A rocker with two wheels steadies a machine carriage against a press bed. It swings on a vertical pin, and this part is the bearing between that pin and the fixed lug.

Heights are from the lug's lower face.
- Lug: 27 mm thick, bored 31 mm, with a 1 mm chamfer at the top of the bore.
- Pin: 24.98 mm across.
- Rocker's upper strap: its underside is at 34 mm. The rocker, about 12 kg, must hang on this part and keep about 0.3 mm of end play.
- Below the lug, a separate washer fills the gap to the lower strap.
- Load: 19.6 kN across the pin.
- Motion: 2.9° each way, slow and seldom.
- Scale and oily dust are about; greasing is rare.
- 40 a year.

The load is high and the motion small and slow, which suits a plain bearing. Over the lug's 27 mm the pressure is 19,600 / (25 × 27) = 29 N/mm². Phosphor bronze carries that and tolerates poor greasing. A rolling bearing swinging under 3° would wear marks into its races.

The bush is turned in one piece with a collar. The body is 31.06 mm across, a press fit in the 31 mm bore, with a 0.5 mm chamfer to start it. The bore is 25.08 mm, which leaves 0.1 mm on the pin; pressing closes that to about 0.04 mm.

The collar is 42 mm across and 6.7 mm high. Its top stands at 33.7 mm, so the strap at 34 mm has its 0.3 mm of play, and the rocker's weight rests on bronze instead of on the steel lug.

The part in CadQuery (millimetres):

```python
"""Rocker bush."""

import cadquery as cq

WHEEL_W = 32
SHIM_T = 2
ROCKER_PIN_D = 25
LUG_T = 27
BUSH_D = 31
END_PLAY = 0.3

bore, r, collar = ROCKER_PIN_D / 2 + 0.04, BUSH_D / 2 + 0.03, WHEEL_W + SHIM_T - LUG_T - END_PLAY

# half section (radius, height)
profile = [
    (bore, 0),
    (r - 0.5, 0),
    (r, 0.5),
    (r, LUG_T),
    (21, LUG_T),
    (21, LUG_T + collar),
    (bore + 0.5, LUG_T + collar),
    (bore, LUG_T + collar - 0.5),
]

result = cq.Workplane("XZ").polyline(profile).close().revolve(360, (0, 0), (0, 1))
```
